A robot's gripper plate, 3 mm thick, is held down on a 3 mm bracket floor along a seat 7 mm long fore and aft and 41 mm wide. The floor ends 2 mm inside the seat's right end and 1.5 mm inside its left. From the middle of that seat, M3 clearance holes pass through both at 10.5 mm to each side, and two pegs 2.4 mm in diameter and 1.2 mm high stand on the plate 3 mm to each side. Design the piece that spreads the screws' pull over the seat. A jammed gripper puts 5.8 N on the jaws, 75 mm ahead of the screws. Finger gears turn 9.5 mm ahead of the screw line. Teachers must be able to release it with hand tools; 100 robots are built a year.

The jaws' load tries to lever the plate up about the front edge of its seat, only 3.5 mm ahead of the screws. That takes 5.8 × 71.5/3.5 = 118 N, or 59 N per screw, which M3 screws give easily.

To spread it I use a solid PLA bar that covers the whole seat, 7 x 41 mm. It is 6.5 mm high, over twice the plate's thickness, so it stays straight between and beyond the screws. Its front face is 6 mm short of the gears.

The bar prints flat with its countersinks up. Two seats underneath fit the plate's pegs: one round, the other a slot pointing at it, so that scatter in the prints does not stop the bar seating. The pegs place the bar, so the screw holes are plain round ones of 3.4 mm.

Slots 9 mm long would forgive more scatter, but leave the screw heads too little to bear on. Each countersink is 4.8 mm across, so beside a slot only two slivers would remain, 3.3 mm² in all. The 59 N would put 18 MPa on them, which PLA bears, but a screw tightened by hand to 0.2 N m pulls about 330 N: 100 MPa, which would crush the slivers and wedge the slot's 1.8 mm walls apart. The round holes leave 9 mm² under each head, or 37 MPa, which PLA bears.

The part in CadQuery (millimetres):

```python
"""Clamp bar."""

import cadquery as cq

M3_CLEAR = 3.4
SUNK_D = 5.6
KEY_D = 2.4
KEY_H = 1.2
KEY_PLAY = 0.3
KEY_SLOT_L = 3.5  # of two pegs, one sits in a round seat and the other in a slot that points at it
BAR_SIZE = (7, 41, 6.5)
BAR_SCREW_PITCH = 21
BAR_PEG_PITCH = 6

# Seats for two pegs: the round one places the piece, and the slot clocks it.
peg_seat = (
    cq.Workplane("XY")
    .center(0, -BAR_PEG_PITCH / 2)
    .circle((KEY_D + KEY_PLAY) / 2)
    .extrude(KEY_H + KEY_PLAY)
)
peg_slot = (
    cq.Workplane("XY")
    .center(0, BAR_PEG_PITCH / 2)
    .slot2D(KEY_SLOT_L, KEY_D + KEY_PLAY, 90)
    .extrude(KEY_H + KEY_PLAY)
)

bar = (
    cq.Workplane("XY")
    .box(*BAR_SIZE, centered=(True, True, False))
    .faces(">Z")
    .workplane()
    .rarray(1, BAR_SCREW_PITCH, 1, 2)
    .cskHole(M3_CLEAR, SUNK_D - 0.8, 90)
    .cut(peg_seat)
    .cut(peg_slot)
)

result = bar
```
